A 1.22 kg battery pack hangs under a 2 mm metal tray in a sealed tube. Each end of the pack needs a holder.

1. Pack: 156 long, 88 wide, 46 mm high, corners rounded at 10 mm. A foam pad, 2 mm thick when pressed, lies between pack and tray.
2. The tray takes one M3 screw from above on each side, 53 mm from the centreline and 13 mm from the pack's end. Its slots let the holder slide 3 mm along the pack.
3. The tube's bore is 151 mm; its axis lies 12 mm above the tray's underside.
4. Two pairs of thick leads leave one end of the pack, 26 mm either side of centre. A charging plug goes into the other end.
5. Hold the pack in any attitude, without sharp edges on its shrink sleeve.
6. Dry air. 60 a year, the same for both ends.

The pack has soft skin and no fixing points, so I hold it by its ends in open-topped cups that slide up to it before the screws are tightened.

The inside is 89 mm wide and 48 mm deep: 1 mm of play across, and a depth that presses the foam from 3 to 2 mm. Each cup covers 26 mm of the pack with a 2.5 mm wall. The lower corners follow the pack's rounding and stay about 2 mm inside the tube's bore, where square ones would hit it.

The end wall is mostly open, 75 mm wide and 40 mm high, with a lip at the sides and bottom. Leads and plug pass through it, and the lip still stops the pack.

Left square, the inner rim of the cup's mouth and the edges of the end wall's opening can cut into the sleeve or the leads. Both are rounded to a 1 mm radius, the opening on both faces of the wall.

Ears 8 mm thick lie against the tray and take threaded M3 inserts, so the screws can be undone repeatedly. Sintered PA12 gives this thin shape without a mould and insulates the cells.

The model, in OpenSCAD:

```openscad
// Battery cup. Takes one end of the pack; its z runs along the pack, and its ears lie under the tray.

$fn = 96;
eps = 0.01;

SIDES = [-1, 1];  // of the centreline
INSERT_D = 4;
TUBE_D = 160;
BATTERY_R = 10;
BATTERY_ROOM = [156, 89, 48];
CUP_L = 26;
CUP_WALL = 2.5;
CUP_EAR_Y = 53;
CUP_EAR_T = 8;
CUP_ROUND = 1;  // on the edges that touch the pack's sleeve and leads
ROUND_STEPS = 12;

width = BATTERY_ROOM[1];
height = BATTERY_ROOM[2];
ear_span = 2 * CUP_EAR_Y + 12;

module at_corners(length, width, radius) {
    for (x = SIDES, y = SIDES)
        translate([x * (length / 2 - radius), y * (width / 2 - radius), 0])
            children();
}

module panel(length, width, radius) {
    hull()
        at_corners(length, width, radius)
            circle(radius);
}

// Rounds the rim of a panel-shaped opening in a face at z = 0, with the material below
module rim(length, width, radius) {
    function flare(i) = radius + CUP_ROUND * (1 - cos(90 * i / ROUND_STEPS));
    function level(i) = -CUP_ROUND * (1 - sin(90 * i / ROUND_STEPS));

    for (i = [0 : ROUND_STEPS - 1])
        hull()
            at_corners(length, width, radius)
                rotate_extrude()
                    polygon([
                        [0, level(i)],
                        [flare(i), level(i)],
                        [flare(i + 1), level(i + 1)],
                        [flare(i + 1), eps],
                        [0, eps]
                    ]);
}

module body() {
    translate([0, 0, -CUP_WALL])
        linear_extrude(CUP_L + CUP_WALL) {
            panel(width + 2 * CUP_WALL, 2 * (height + CUP_WALL), BATTERY_R + CUP_WALL);
            translate([-ear_span / 2, -CUP_EAR_T])
                square([ear_span, CUP_EAR_T + eps]);
        }
}

module pack_room() {
    linear_extrude(CUP_L + eps)
        panel(width, 2 * height, BATTERY_R);
    translate([0, 0, CUP_L])
        rim(width, 2 * height, BATTERY_R);
}

module opening() {
    length = width - 14;
    depth = 2 * height - 16;

    translate([0, 0, -CUP_WALL - eps])
        linear_extrude(CUP_WALL + 2 * eps)
            panel(length, depth, BATTERY_R);
    rim(length, depth, BATTERY_R);
    translate([0, 0, -CUP_WALL])
        mirror([0, 0, 1])
            rim(length, depth, BATTERY_R);
}

difference() {
    body();
    pack_room();
    opening();

    // The cup is open above the centre of its outline
    translate([-TUBE_D / 2, 0, -CUP_WALL - 1])
        cube([TUBE_D, TUBE_D, CUP_L + CUP_WALL + 2]);

    // Insert holes through the ears
    for (s = SIDES)
        translate([s * CUP_EAR_Y, eps, CUP_L / 2])
            rotate([90, 0, 0])
                cylinder(d = INSERT_D, h = CUP_EAR_T + 2 * eps);
}
```
